A small pipe clamp has two aluminium halves that hinge on separate pins, and this piece ties the pins together. When shut, the 2.96 mm pins stand parallel, 14 mm apart, and pull on the piece with up to 2.1 kN.

It works in a slot 2.4 mm wide in each half, and has to keep the halves level while turning freely through about 180 degrees on each pin. Each slot's floor lies 5.7 mm from its pin's axis, but 0.8 mm corner radii leave only 5.2 mm for a square-edged piece. The clamp is baked at up to 150 °C and wiped with alcohol; 50,000 are needed a year.

This is a flat tension member, so it is pierced and blanked from C45 strip, then hardened, tumbled and nickel plated.

Thickness follows from the slot: 2.28 mm leaves 0.12 mm in all, less the plating, enough to turn but little enough to keep the halves level. The ends are full rounds on the pin centres. At 9.5 mm wide, their 4.75 mm radius passes the slot's rounded corners with about 0.45 mm to spare.

The two eyes are 3.1 mm, a running fit on the pins, and wider than the strip is thick, which suits piercing. Each leaves 3.2 mm of steel on both sides, so the weakest section carries 2100 / (6.4 × 2.28) = 144 MPa. Pressure in the eye is higher, 2100 / (2.96 × 2.28) = 311 MPa, and that is the reason for hardening.

The model, in CadQuery:

```python
"""Link."""

import cadquery as cq

PIN_Y = 7
EYE_D = 3.1  # running fit on the pins
LINK_W, LINK_T = 9.5, 2.28  # clear of the round corners of its slot

result = (
    cq.Workplane("XY")
    .slot2D(2 * PIN_Y + LINK_W, LINK_W, 90)
    .pushPoints([(0, PIN_Y), (0, -PIN_Y)])
    .circle(EYE_D / 2)
    .extrude(LINK_T / 2, both=True)
)
```
